400 a year, two per machine: the ears by which an actuator lifts the sweeping head of a floor cleaner.

The head's cover is a steel shell, curved to an outer radius of 72 mm about the roller's axis. Take that axis as datum. When lifting, the actuator's 6 mm pin sits 58 mm behind it and 85 mm above it. At work the pin must be free to run 16 mm down from there, so that the head can ride over bumps without being pressed or held.

The actuator's eye is 20 mm wide and goes between the two ears, with washers of 18 mm outside them. The actuator pulls upward with up to 1,600 N, shared by both. Dust and damp are normal.

A pin that lifts at one end of its travel and floats over the rest calls for a slot. The slot is 6.4 mm wide and 22 mm long, which gives a 6 mm pin exactly 16 mm of run.

The ear is a 3 mm plate of S235, laser cut with its slot and welded on. Each takes 800 N. On the pin that is 800 / (6 × 3) = 44 MPa. Beside the slot at least 7.8 mm is left on each side, which carries at most 17 MPa; above it, 7 mm.

The foot is cut to the shell's 72 mm radius and spreads to an arc of about 65 mm. It therefore sits without a gap, and the weld feeds the pull into a long piece of the curved shell instead of one spot.

The part in CadQuery (millimetres):

```python
"""Sweep lug. x: across the machine, from the middle of the plate; y: rearward; z: up. The roller's axis, the datum, lies at y = 632, z = 65."""

import cadquery as cq

ROLLER_Y = 632
ROLLER_D = 130
SWEEP_HOOD_R = 68
SWEEP_HOOD_T = 4
SWEEP_EYE = (690, 150)
SWEEP_SLOT = 16
SLOTTED_T = 3

SIDE = "YZ"  # u = y, v = z, normal +x

ROLLER_Z = ROLLER_D / 2

# the head hangs on the pin at the top of the slot
y, z = SWEEP_EYE
hood = cq.Workplane(SIDE).center(ROLLER_Y, ROLLER_Z).circle(SWEEP_HOOD_R + SWEEP_HOOD_T).extrude(5, both=True)
slot = (
    cq.Workplane(SIDE)
    .center(y, z - SWEEP_SLOT / 2)
    .slot2D(SWEEP_SLOT - 2 * 0.2 + 6.4, 6.4, 90)
    .extrude(5, both=True)
)
lug = (
    cq.Workplane(SIDE)
    .polyline([(y - 38, z - 28), (y + 11, z - 75), (y + 11, z + 10), (y - 11, z + 10)])
    .close()
    .extrude(SLOTTED_T / 2, both=True)
    .edges("|X")
    .edges(">Z")
    .fillet(9)
    .cut(hood)
    .cut(slot)
)

result = lug
```
